When the power goes off, four springs clamp this disc with 76 N between two ground steel plates, and it must then hold 0.4 N·m in a brake that can reach 120 °C. The closed plates stand 3.0 mm apart; one has a 7 mm bore and the other a 15 mm bore. The disc slides on a 10.6 mm square hub with 1.5 mm corners and may have no more than 1° of play. Three posts, 3.4 mm across, stand round it at 14 mm radius; 12,000 discs are needed a year.

Torque comes from friction and radius, so the disc goes as far out as the posts allow: 23.8 mm across, 0.4 mm clear of them. It is a resin-bonded friction compound with a coefficient of at least 0.35, pressed hot.

It rubs only on a ring from 20 to 23.8 mm diameter; inside that, both faces lie 0.3 mm lower. The mean radius is then 10.95 mm and the torque 2 × 0.35 × 76 × 0.01095 = 0.58 N·m. Rubbing right in to the 15 mm bore would bring the mean radius down to 9.7 mm and the torque to 0.52 N·m. Pressure on the ring is 76 N over 131 mm², about 0.6 MPa.

Both faces are turned to 3 mm after pressing, since the thickness sets the brake's air gap. The square is milled to 10.64 mm, which gives 0.6° of play. The rim has 1.5° of draft for the press tool.

The model, in build123d:

```python
"""Friction disc."""

import math
from build123d import *

DISC_T = 3
DISC_D = 23.8
LINING_BORE = 20
LINING_H = 0.3
HUB_SQUARE = 10.6
HUB_CORNER_R = 1.5
HUB_PLAY = 0.04


def slope(angle):
    return math.tan(math.radians(angle))


def profile(*points):
    """A half section (radius, z), to be revolved about z."""
    with BuildSketch(Plane.XZ) as section:
        Polygon(*points, align=None)
    return section.sketch


def disc_blank(stock):
    """A disc that rubs only on a raised ring at its rim."""
    outer, inner, low, high = DISC_D / 2, LINING_BORE / 2, -stock, DISC_T + stock
    with BuildPart() as disc:
        revolve(profile((0, LINING_H), (inner - LINING_H, LINING_H), (inner + stock, low), (outer, low), (outer - DISC_T * slope(1.5), high),
                        (inner + stock, high), (inner - LINING_H, DISC_T - LINING_H), (0, DISC_T - LINING_H)), Axis.Z)
    return disc.part


with BuildPart() as disc:
    add(disc_blank(0))
    with BuildSketch():
        RectangleRounded(HUB_SQUARE + HUB_PLAY, HUB_SQUARE + HUB_PLAY, HUB_CORNER_R + HUB_PLAY / 2)
    extrude(amount=DISC_T, mode=Mode.SUBTRACT)

result = disc.part
```
